Two small servo motors sit in windows in a robot's forearm, and each drives a toothed belt. This part holds one motor and lets the fitter tension its belt. Datum: motor axis on the forearm's seat face, x along the belt.

- Motor, 0.62 kg, hung from behind: 30 mm pilot, 2.5 mm high; four 4.5 mm flange holes on a 46 mm circle, at 45°.
- The window is 46 mm wide across the belt.
- M4 threads in the forearm at (−16, −29), (−16, 29) and (16, −29). The fourth corner is cut away for the motor's plugs.
- Movement: at least 1 mm each way along x.
- Belt pull: up to 100 N.
- Cover posts of 13.2 mm diameter stand at y ±40, at x −25.5 on one side of the forearm and x 25.5 on the other.
- The pulley's rim starts 11 mm above the seat.
- 600 a year, one design for both sides.

The part bridges the window, so a flat plate is enough: 48 × 70 mm, laser cut from 5 mm S235. Across the belt it overlaps the 46 mm window by 12 mm on each side, where the screws sit.

The motor's screws come from behind, through its flange, into four M4 threads in the plate. Five millimetres gives them seven turns. With M4 heads on top the stack is 9 mm high and stays under the pulley's rim. The 30.4 mm hole leaves the pilot 0.2 mm all round. It places the motor only to within that, which is enough, as the belt is tensioned by moving the plate.

Three slots, 4.5 mm wide, allow 1.5 mm of travel each way. There is no fourth, as there is no metal under that corner.

The corners have a 9 mm radius. Square ones would run into the cover posts, and a 7 mm radius clears them by only about 0.3 mm at the end of the travel. That is too little: the M4 screws of plate and cover each have 0.25 mm of play in their 4.5 mm openings, so plate and post could still overlap by 0.2 mm. The 9 mm radius leaves 1 mm at the end of the travel, and 0.5 mm when all the play is used up. The outline is symmetrical, so the plate suits both sides. It is tumbled, tapped and zinc plated.

The model, in OpenSCAD:

```openscad
// Motor plate.

$fn = 96;

WRIST_SERVO_BOLTS = [46, 4, 4];  // bolt circle: diameter, count, thread
WRIST_SERVO_PILOT = 30;
CLEAR_M4 = 4.5;
MOTOR_PLATE = [48, 70, 5];
MOTOR_PLATE_SCREWS = [[-16, -29], [-16, 29], [16, -29]];
BELT_TAKE_UP = 3;

module rectangle_rounded(size, radius) {
    offset(r = radius)
        square([size[0] - 2 * radius, size[1] - 2 * radius], center = true);
}

module slot(length, d) {
    hull()
        for (x = [-length / 2, length / 2])
            translate([x, 0])
                circle(d = d);
}

// The points of a bolt circle (diameter, count, thread); they straddle the x axis.
module ring(bolts) {
    for (k = [0 : bolts[1] - 1])
        rotate(360 * (k + 0.5) / bolts[1])
            translate([bolts[0] / 2, 0])
                children();
}

linear_extrude(height = MOTOR_PLATE[2])
    difference() {
        rectangle_rounded(MOTOR_PLATE, 9);  // the corners pass the cover's posts at the end of the travel
        circle(r = WRIST_SERVO_PILOT / 2 + 0.2);
        for (p = MOTOR_PLATE_SCREWS)  // slots to tension the belt
            translate(p)
                slot(BELT_TAKE_UP, CLEAR_M4);
        ring(WRIST_SERVO_BOLTS)
            circle(d = WRIST_SERVO_BOLTS[2]);
    }
```
